Hold a GPS module at the tail of a small drone, 1,200 a year. Positions are from the point midway between the four motors, y forward, heights from the frame plate's top.

The module measures 12.2 × 16 × 4.4 mm and weighs 2.4 g. Its antenna patch covers the rear 13 mm of the top and must see the sky. Six thin wires leave its front end. The drone cruises about 15° nose down, and reception is best with the patch level then. The module must come out for replacement without glue or extra screws.

Two M2 screws come up through the plate at (±7.4, −48.6) and reach 4.2 mm above it. The plate ends at y = −52. The circuit board overhangs the plate forward of y = −44.6, 4 mm up. Propellers pass over each side, at least 10 mm above the plate and 12.8 mm from the centre line. Tail-first landings are common.

A pocket with a built-in snap needs a plastic that bends often without cracking, so this is PA12, sintered flat so that the layers run along the tongue.

The pocket is 14.4 × 20 × 6.7 mm outside with walls of about 1 mm, closed at the tail, so a tail-first landing meets a wall and not the module. It leans 15° aft, which levels the patch in cruise. A window of 11.4 × 12 mm in the roof opens over the patch, and the front is open for the wires.

The module slides in from the front over a tongue in the floor, 5 mm wide and 14 mm long, whose 0.7 mm barb snaps up behind it. Bending it that far strains the nylon by 3 × 1 × 0.7 / (2 × 14²) = 0.5 %, which it takes many times.

Two ears 4.4 mm thick take the screws in 1.6 mm pilot holes. Two keels, one each side of the tongue, carry the pocket's floor into the ears' plate.

CAD program (OpenSCAD, mm):

```openscad
/*
GPS mount, drawn square to its pocket, which leans 15 degrees on the drone.

The origin is the middle of the lower edge of the pocket's closed end, at y = -74.1 and 1.98 below the frame plate's top;
y runs forward along the pocket's floor, and z up through its roof. GPS_Z and DECK are heights from 3.58 below the plate's top.
*/

$fn = 96;
eps = 0.01;

HEAD_H = 1.3;
FRAME_Z = HEAD_H;
FRAME_T = 2.28;
DECK = FRAME_Z + FRAME_T;
GPS_HOLES = [[-7.4, -48.6], [7.4, -48.6]];
PILOT_D = 1.6;
PRINT_PLAY = 0.3;
GPS_Y = -74.1;
GPS_Z = 1.6;
GPS_TILT = 15;
POCKET_W = 14.4;
POCKET_L = 20;
POCKET_H = 6.7;
POCKET_WALL = 1;
POCKET_WINDOW = 11.4;
GPS_W = 12.2;
GPS_L = 16;
GPS_H = 4.4;
TONGUE_W = 5;
TONGUE_L = 14;
TONGUE_GAP = 0.5;
BARB_H = 0.7;
BARB_L = 1.6;
EAR_D = 5.4;
EAR_H = 4.4;
PLATE_L = 9;
KEEL_W = 3.4;  // two keels carry the pocket's floor into the plate
KEEL_L = 18;

ear_y = GPS_HOLES[0][1];
catch = POCKET_WALL + GPS_L + PRINT_PLAY;

// the frame's top, as the pocket sees it
module on_deck() {
    rotate([-GPS_TILT, 0, 0])
        translate([0, -GPS_Y, DECK - GPS_Z])
            children();
}

// centred on x, with its low side at y = 0
module rounded_rectangle(w, l, r) {
    translate([0, l / 2])
        offset(r = r)
            square([w - 2 * r, l - 2 * r], center = true);
}

module plate() {
    linear_extrude(EAR_H)
        difference() {
            union() {
                hull()
                    for (p = GPS_HOLES)
                        translate(p) circle(d = EAR_D);
                translate([-POCKET_W / 2, ear_y - PLATE_L])
                    square([POCKET_W, PLATE_L]);
                for (side = [-1, 1])
                    translate([side * (TONGUE_W + 2 * TONGUE_GAP + KEEL_W) / 2 - KEEL_W / 2, ear_y - KEEL_L])
                        square([KEEL_W, KEEL_L]);
            }
            for (p = GPS_HOLES)
                translate(p) circle(d = PILOT_D);
        }
}

// a tongue in the floor snaps up behind the module; the plate under its tip is its stop
module tongue() {
    rotate([90, 0, 90])
        linear_extrude(TONGUE_W, center = true)
            polygon([
                [catch - TONGUE_L - eps, 0],
                [catch + BARB_L, 0],
                [catch + BARB_L, POCKET_WALL],
                [catch + 0.3, POCKET_WALL + BARB_H],
                [catch, POCKET_WALL + BARB_H],
                [catch, POCKET_WALL],
                [catch - TONGUE_L - eps, POCKET_WALL]
            ]);
}

module tongue_slot() {
    w = TONGUE_W + 2 * TONGUE_GAP;
    depth = POCKET_WALL + BARB_H + PRINT_PLAY;
    translate([-w / 2, catch - TONGUE_L, POCKET_WALL - depth])
        cube([w, TONGUE_L + BARB_L + 2 * TONGUE_GAP, depth + eps]);
}

module window() {
    translate([0, POCKET_WALL + 0.8, POCKET_H - 2 * POCKET_WALL])
        linear_extrude(2 * POCKET_WALL + eps)
            rounded_rectangle(POCKET_WINDOW, POCKET_WINDOW + 0.6, 1.2);
}

union() {
    difference() {
        union() {
            on_deck() plate();
            translate([0, POCKET_L, 0])
                rotate([90, 0, 0])
                    linear_extrude(POCKET_L)
                        rounded_rectangle(POCKET_W, POCKET_H, 0.8);
        }
        translate([-(GPS_W + PRINT_PLAY) / 2, POCKET_WALL, POCKET_WALL])
            cube([GPS_W + PRINT_PLAY, POCKET_L + 4, GPS_H + PRINT_PLAY]);
        tongue_slot();
        window();
    }
    tongue();
}
```
